A toothed belt's return wheel needs a fixed axle, standing on a sliding tension block; 240 are needed a year. Heights are from the block's top face: the block has an 8 mm H7 bore through its 10 mm thickness; above it the axle passes a 10.4 mm wide slot in a 10 mm thick bed; the wheel's bearing hub, 5 mm bore and 7 mm outside, sits from 10.2 to 28.8 and must not wander off; the wheel around it is as long, with a recess 11 mm wide and 0.4 mm deep at each end. The belt pulls sideways with up to 300 N at height 19.5, and a carriage passes over at 35.

The load is a cantilever one: 300 N acts 9.3 mm above the root of a 5 mm journal. That is 2790 N mm on a section modulus of 12.3 mm³, or 227 MPa. Plain structural steel would be at its yield point, so the post is turned from 42CrMo4 and blackened.

The foot is 8.03 mm, a press fit in the block, with a smaller leading end to start it straight. It ends 0.5 mm short of the block's underside. A 10 mm collar seats on the block's top and passes the bed's slot with 0.2 mm each side. Above it a 6.6 mm step bears on the hub only, so the turning wheel touches nothing.

A groove for a 4 mm E-clip starts 0.05 mm above the hub. It lies beyond the belt, where the bending has gone. The clip is 9.3 mm across and overhangs the hub, but the wheel's recess keeps the two 0.4 mm apart. The tip ends at 31.2 mm, under the carriage.

CAD program (build123d, mm):

```python
"""Idler post. z = 0 is the bed's top, 10 above the block's top face from which the brief's heights count."""

from build123d import *

BED_T = 10
WHEEL_W = (0.2, 18.8)  # the return wheel and its hub: from, to
IDLER_BORE = 5
TENSION_W = (-BED_T - 10, -BED_T)
CUT = Mode.SUBTRACT


def outline(corners):
    """A face from its corners (u, v) or (u, v, radius)."""
    face = Face(Wire.make_polygon([c[:2] for c in corners]))
    for u, v, radius in (c for c in corners if len(c) == 3 and c[2]):
        face = face.fillet_2d(radius, [face.vertices().sort_by_distance((u, v, 0))[0]])
    return face


def turned(profile, mode=Mode.ADD):
    """A round body about z, from (diameter, z) corners."""
    revolve(Plane.XZ * outline([(d / 2, *rest) for d, *rest in profile]), Axis.Z, mode=mode)


CLIP_GROOVE = (4, WHEEL_W[1] + 0.05, WHEEL_W[1] + 0.8)  # DIN 6799 4: diameter, from, to
POST_FOOT = [(7, TENSION_W[0] + 0.5), (8.03, TENSION_W[0] + 1), (8.03, -BED_T), (10, -BED_T)]  # 0.03 tight in its block
POST_JOURNAL = [(4.2, 21.2), (IDLER_BORE, 20.8), (IDLER_BORE, WHEEL_W[0]), (6.6, WHEEL_W[0]), (6.6, -1), (10, -1)]

d, low, high = CLIP_GROOVE
with BuildPart() as post:
    turned([(0, POST_FOOT[0][1]), *POST_FOOT, *POST_JOURNAL[::-1], (0, POST_JOURNAL[0][1])])
    turned([(d, low), (8, low), (8, high), (d, high)], CUT)

result = post.part
```
